This panel closes the parachute bay in the belly of a survey drone. It swings open when the parachute is thrown out. Dimensions are from the centreline and the body's leading edge.

- The bay opening runs 187.7 mm to each side and from 340.3 to 488.4 mm aft. Its corner radius is 1.5 mm.
- The panel must lie flush with the belly. On the centreline the belly is 31 mm below the chord plane at the front edge and 13 mm at the rear.
- The belly skin around it is 1 mm thick.
- It swings 180 degrees about its rear edge, so leave twice the gap there.
- Two 3.5 mm cords leave the bay across the front edge, 180 mm either side of the centreline.
- A separate stiffening frame, 338 × 134 mm over its bonded foot, is bonded inside and takes the latch and spring loads.
- Outdoors, -20 to +40 °C; 150 a year.

The panel has to continue a curved belly, while the frame behind it does the carrying. So it can be a plain skin: 1 mm polycarbonate, thermoformed to the belly's shape and routed to outline. At the same thickness as its surroundings it lies flush on both faces.

The outline is 374 × 146 mm. That leaves 0.7 mm at the front and sides and 1.4 mm behind, where the panel turns.

Each cord gets a slot 5 mm wide, reaching 20 mm in from the front edge, with 2 mm corner radii. A 3.5 mm cord has 0.75 mm on each side. Because the slots are open at the front, the hatch swings away from the cords without anything being unthreaded. A strip of 4.5 mm remains outboard of each slot. It is the weakest place on the panel and needs care in handling.

CAD program (CadQuery, mm):

```python
"""Parachute hatch."""

import math
import cadquery as cq

JOINT, TIP = 550, 1650
ROWS = [
    # x, leading edge, trailing edge (None: on TAIL_LINE), height over and under the chord, nose radius, slope of the upper and of the lower face at the tail
    (0, 0, 570, 80, 40, 15, 0.24, 0.15),
    (130, 8, 563, 77, 39, 14, 0.24, 0.15),
    (220, 22, 550, 72, 37, 13, 0.235, 0.145),
    (305, 42, 529, 64, 34, 12, 0.225, 0.135),
    (390, 67, 502, 54, 29, 10, 0.21, 0.12),
    (475, 92, 468, 42, 22, 8, 0.19, 0.105),
    (520, 106, 451, 35, 18, 7, 0.175, 0.095),
    (560, 118, 443, 31, 15, 6, 0.165, 0.088),
    (606, 132, None, 28, 13, 5, 0.15, 0.08),
    (780, 184, None, 24.5, 10.5, 4, 0.125, 0.065),
    (1000, 250, None, 20.5, 9, 3.5, 0.125, 0.065),
    (1252, 325, None, 17, 7.5, 3, 0.125, 0.065),
    (1338, 353, None, 15.5, 7, 3, 0.125, 0.065),
    (1424, 388, None, 14, 6.5, 3, 0.125, 0.065),
    (1511, 428, None, 12, 6, 2.8, 0.125, 0.065),
    (1597, 475, None, 9.5, 5.3, 2.6, 0.125, 0.065),
    (TIP, 509, None, 8, 4.8, 2.5, 0.125, 0.065),
]
TAIL_LINE = (606, 448), (TIP, 609)
TAIL_EDGE = 0.6  # half the thickness of the trailing edge
TAIL_FLAT, TAIL_TAPER = 74, 0.022  # the flat faces ahead of it: their width at the joint, and its loss a mm of span
CREST = 0.38  # where each section has its full height, as a share of its curved part
SKIN = 1.0
CHUTE_HATCH = (0, 414, 374, 146)
CORD_SLOT = (180, 5, 20)


def along(line, x):
    """The y of a straight line in plan at x."""
    (x0, y0), (x1, y1) = line
    return y0 + (y1 - y0) * (x - x0) / (x1 - x0)


def between(rows, x):
    """A row's values at any x, on curves that pass through the rows and never overshoot them."""
    i = min(sum(r[0] <= abs(x) for r in rows), len(rows) - 1) - 1
    rate = lambda j, c: (rows[j + 1][c] - rows[j][c]) / (rows[j + 1][0] - rows[j][0])

    def slope(j, c):
        a, b = rate(j - 1, c) if j else 0, rate(min(j, len(rows) - 2), c)
        return 2 * a * b / (a + b) if a * b > 0 else 0

    h = rows[i + 1][0] - rows[i][0]
    t = (abs(x) - rows[i][0]) / h
    return [(1 + 2 * t) * (1 - t) ** 2 * rows[i][c] + t * (1 - t) ** 2 * h * slope(i, c) + t * t * (3 - 2 * t) * rows[i + 1][c] + t * t * (t - 1) * h * slope(i + 1, c) for c in range(1, len(rows[0]))]


def station(x):
    return between([(*r[:2], r[2] or along(TAIL_LINE, r[0]), *r[3:]) for r in ROWS], x)


def height(x, y, side):
    """The aerofoil: how far its upper (side 1) or lower (-1) face lies from the chord. A round nose runs into a flat tail."""
    lead, trail, top, bottom, nose, top_slope, bottom_slope = station(x)
    peak, slope = (top, top_slope) if side > 0 else (bottom, bottom_slope)
    flat = TAIL_FLAT - max(abs(x) - JOINT, 0) * TAIL_TAPER
    run = trail - flat - lead
    v, w = 1 - max(y - lead, 0) / run, 1 - CREST
    if v <= 0:
        return TAIL_EDGE + slope * (trail - y)
    a = TAIL_EDGE + slope * flat
    b = a / 2 + slope * run
    n = math.sqrt(2 * nose * run) - a - b
    c = (peak / math.sqrt(CREST) - a - b * w - n * w**7) / (w**2 - w**7)
    return math.sqrt(1 - v) * (a + b * v + c * v**2 + (n - c) * v**7)


def rise(x, y, side):
    return (height(x, y + 1e-4, side) - height(x, y - 1e-4, side)) / 2e-4


def level(x, y, depth=0, side=-1):
    """The z of the surface that lies depth under the outer face."""
    return side * (height(x, y, side) - depth * math.hypot(1, rise(x, y, side)))


def inside(hatch, depth, grow=2):
    """Over a hatch and grow round it: all that lies more than depth inside the lower face."""
    x0, y0 = hatch[:2]
    w, l, wires = hatch[2] + 2 * grow, hatch[3] + 2 * grow, []
    across, lengthwise = max(round(w / 20), 4), max(round(l / 12), 6)
    for i in range(across + 1):
        x = x0 + w * (i / across - 0.5)
        ys = [y0 + l * (k / lengthwise - 0.5) for k in range(lengthwise + 1)]
        points = [cq.Vector(x, y, level(x, y, depth)) for y in ys]
        far = [points[-1], cq.Vector(x, ys[-1], 120), cq.Vector(x, ys[0], 120), points[0]]
        spline = cq.Edge.makeSpline(points, parameters=list(range(len(points))))
        wires.append(cq.Wire.assembleEdges([spline, *map(cq.Edge.makeLine, far, far[1:])]))
    return cq.Workplane(obj=cq.Solid.makeLoft(wires))


def lid(hatch):
    """A hatch cut from the belly's own shape."""
    x, y, w, l = hatch
    return (
        cq.Workplane("XY", origin=(x, y, -150))
        .rect(w, l)
        .extrude(250)
        .intersect(inside(hatch, 0))
        .cut(inside(hatch, SKIN, 3))
    )


def cord_slots():
    x, w, l = CORD_SLOT
    return (
        cq.Workplane("XY", origin=(0, CHUTE_HATCH[1] - CHUTE_HATCH[3] / 2, -150))
        .pushPoints([(-x, 0), (x, 0)])
        .rect(w, 2 * l)
        .extrude(300)
        .edges("|Z")
        .fillet(2)
    )


result = lid(CHUTE_HATCH).cut(cord_slots())
```
